- Roof of a quadcopter's body and seat of its battery.
- Datum: craft centre, x right, y to the nose, mm.
- Stands on eight posts, 5 mm across, with M3 screws from above at (±16, ±43.5), (±17.5, 80.5) and (±11, -104).
- Holds the heads of two upright camera cheeks. Their tabs, 2 mm thick and 2.6 mm long, are centred at (±10.5, 77) and rise 1.8 mm above its underside.
- The battery weighs up to 28 N and lies along the middle. Allow three times that for a hard landing.
- Straps about 15 mm wide hold the battery down.
- A rubber battery pad, 2.5 mm thick, is taped to the top face and keeps the battery clear of the screw heads. It has the same strap slots and nose windows as the plate.
- One per craft, 1,500 a year. Dry outdoor use.

The longest loaded span is the 87 mm between the middle posts. I take the battery's 28 N at its centre: 28 × 87 / 4 = 609 N mm. A 2 mm plate, 34 mm wide less two 3.5 mm slots, has a section modulus of 18 mm³, so the stress is 34 MPa, or about 100 MPa in a hard landing. 7075-T6 sheet takes that with room to spare.

The plate is routed flat. It follows the posts: it widens round the middle pairs, narrows to 29 mm towards the tail and spreads again over the last pair.

Pairs of slots run along the middle, 11 mm apart. Those 16 and 20 mm long take the straps. Shorter ones and two nose windows lie between and beyond them. The cheeks' slots are 2.1 mm wide with round ends, and the tabs stop 0.2 mm below the top face, clear of the battery's seat.

The part in build123d (millimetres):

```python
"""Top plate."""

import math
from build123d import *

M2_HOLE = 2.2
M3_HOLE = 3.2
TOP_T = 2
CHEEK_T = 2
MIDDLE_POST, NOSE_POST, TAIL_POST = (16, 43.5), (17.5, 80.5), (11, -104)
TOP_HALF = [
    (7.5, 71, 4), (7.5, 82, 2), (13, 85, 2), (21.5, 85, 3), (20, 74, 10), (20, 41, 3), (17, 37, 3),
    (17, -36.5, 3), (20.2, -40.5, 3), (20.2, -47, 3), (14.5, -53, 5), (14.5, -97, 3), (17, -100.5, 3),
    (17, -109.5, 5), (7, -109.5, 3.5), (5, -101, 3),
]
SLOT_X, SLOT_W, SLOT_R = 5.5, 3.5, 1.3
SLOTS = ((19.5, 23.5), (-5, 11), (-16, -12), (-43.5, -23.5), (-57.5, -53.5), (-73, -62), (-80.5, -76.5), (-94.5, -83.5))  # from y, to y
NOSE_WINDOW = [(4, 30, 1.5), (7.5, 30, 1.5), (9.3, 46.5, 1.5), (3, 46.5, 1.5)]
NOSE_HOLE = (10.5, 62)
CAMERA_W = 19
CHEEK_X = (CAMERA_W + CHEEK_T) / 2
HEAD_TAB = (77, 2.6)
TAB_PLAY = 0.1


def pair(point):
    return [(-point[0], point[1]), tuple(point)]


def four(point):
    x, y = point
    return [(-x, y), (x, y), (x, -y), (-x, -y)]


def across(half):
    """A right half and its mirror image, as one list of corners."""
    return half + [(-x, y, r) for x, y, r in reversed(half)]


def outline(corners):
    """A face through corners (x, y, radius)."""
    with BuildSketch() as face:
        with BuildLine():
            FilletPolyline([c[:2] for c in corners], radius=[c[2] for c in corners], close=True)
        make_face()
    return face.sketch


MIDDLE_POSTS = four(MIDDLE_POST)
END_POSTS = pair(NOSE_POST) + pair(TAIL_POST)


def tab_slots(tab):
    """Two slots for the cheeks' tabs, whose corners stop in the round ends."""
    y, length = tab
    width = CHEEK_T + TAB_PLAY
    in_the_ends = math.sqrt(width ** 2 - CHEEK_T ** 2)
    with BuildSketch() as slots:
        with Locations(*pair((CHEEK_X, y))):
            SlotCenterToCenter(length + TAB_PLAY - in_the_ends, width, rotation=90)
    return slots.sketch


def strap_slots():
    """The slots and windows that top plate and battery pad share."""
    with BuildSketch() as slots:
        for start, end in SLOTS:
            with Locations(*pair((SLOT_X, (start + end) / 2))):
                RectangleRounded(SLOT_W, end - start, SLOT_R)
        add(outline(NOSE_WINDOW))
        add(outline([(-x, y, r) for x, y, r in reversed(NOSE_WINDOW)]))
    return slots.sketch


with BuildPart() as plate:
    with BuildSketch():
        add(outline(across(TOP_HALF)))
        with Locations(*MIDDLE_POSTS, *END_POSTS):
            Circle(M3_HOLE / 2, mode=Mode.SUBTRACT)
        with Locations(*pair(NOSE_HOLE)):
            Circle(M2_HOLE / 2, mode=Mode.SUBTRACT)
        add(strap_slots(), mode=Mode.SUBTRACT)
        add(tab_slots(HEAD_TAB), mode=Mode.SUBTRACT)
    extrude(amount=TOP_T)

result = plate.part
```
